The lower flank of a driverless carrier is closed by skirts, each covering half a side from the vehicle's middle to 653 mm along, where the end skirt begins; the top also forms the floor of a slot through which safety scanners look, so nothing may rise above 145 mm. From the body's outer face, the vehicle's middle and the ground, the frame wall lies 28 mm in at the middle and 64 mm in at 634 mm along, where it turns away round the corner, the floor plate's underside is 38 mm up with M6 threads 22 mm in at 60 and 250 mm along, and a bracket 3 mm behind the outer face has M6 threads 66 mm up at 588 and 623 mm along. It must keep at least 30 mm off the ground and stand knocks from feet and trolleys, and 120 are needed a year.

A flat panel would flex at every kick, and the slot needs a floor anyway. So the skirt is a channel, laser-cut from 3.04 mm S235 and bent twice at 4 mm inside radius.

The lower flange is 34 mm wide and lies under the floor plate, where two screws hold it from below. The face rises from 35 to 145 mm and has two more screws at the bracket. All four holes are 6.6 mm, so the panel can be shifted to even out its seams.

The upper flange closes the gap to the frame wall. As that wall slants, the flange's edge is cut at the same slant: 25 mm wide at the middle, 62 mm at the far end, and 3 mm short of the wall up to where that turns away. It ends level with the 145 mm limit and leaves the scanners' view open.

At 651 mm long, it leaves 1 mm at each end.

CAD program (CadQuery, mm):

```python
"""Right skirt. A channel whose upper flange follows the frame wall.

x = 640 is the body's outer face, y = 0 the vehicle's middle and z = 0 the ground; the skirt runs along -y.
"""

import cadquery as cq

T3 = 3.04
BEND_R = 4  # inside radius
CLEAR = 6.6  # M6, ISO 273, medium
SEAM = 1  # between neighbouring panels
HALF_W = 640
HALF_L = 785
SKIRT_LOW = 35
SKIRT_TOP = 145
BAND_SEAM = 653
SKIRT_FLANGE = 34
CORNER_NEAR = 162
CORNER_FAR = 197
SKIRT_SCREW_Z = 66
FOOT_SCREW_X, FOOT_SCREW_YS = 618, (60, 250)
WALL_MID = 612
WALL_X = 576
WALL_Y = 634
WALL_TAPER = (WALL_MID - WALL_X) / WALL_Y
WALL_GAP = 3  # between the wall and the skirt's ledge


def wall_x(y):
    """The outside of the frame's side wall."""
    return WALL_MID - WALL_TAPER * abs(y)


SIDE_SKIRT_SEATS = [(d - HALF_L, SKIRT_SCREW_Z) for d in (CORNER_NEAR, CORNER_FAR)]
FOOT_SEATS = [(FOOT_SCREW_X, -y) for y in FOOT_SCREW_YS]

inner = wall_x(BAND_SEAM) + WALL_GAP
section = [
    (HALF_W - SKIRT_FLANGE, SKIRT_LOW),
    (HALF_W, SKIRT_LOW),
    (HALF_W, SKIRT_TOP),
    (inner, SKIRT_TOP),
    (inner, SKIRT_TOP - T3),
    (HALF_W - T3, SKIRT_TOP - T3),
    (HALF_W - T3, SKIRT_LOW + T3),
    (HALF_W - SKIRT_FLANGE, SKIRT_LOW + T3),
]
skirt = cq.Workplane("XZ").workplane(offset=SEAM).polyline(section).close().extrude(BAND_SEAM - 2 * SEAM)
skirt = skirt.edges("|Y").edges(">>X[-2]").fillet(BEND_R)
skirt = skirt.edges("|Y").edges(">X").fillet(BEND_R + T3)

window = (
    cq.Workplane("XY", origin=(0, 0, SKIRT_TOP))
    .polyline([(inner - 1, 0), (inner - 1, -BAND_SEAM), (inner, -BAND_SEAM), (WALL_MID + WALL_GAP, 0)])
    .close()
    .extrude(-T3)
)
side_holes = cq.Workplane("YZ", origin=(HALF_W, 0, 0)).pushPoints(SIDE_SKIRT_SEATS).circle(CLEAR / 2).extrude(-T3)
foot_holes = cq.Workplane("XY", origin=(0, 0, SKIRT_LOW)).pushPoints(FOOT_SEATS).circle(CLEAR / 2).extrude(T3)

result = skirt.cut(window).cut(side_holes).cut(foot_holes)
```
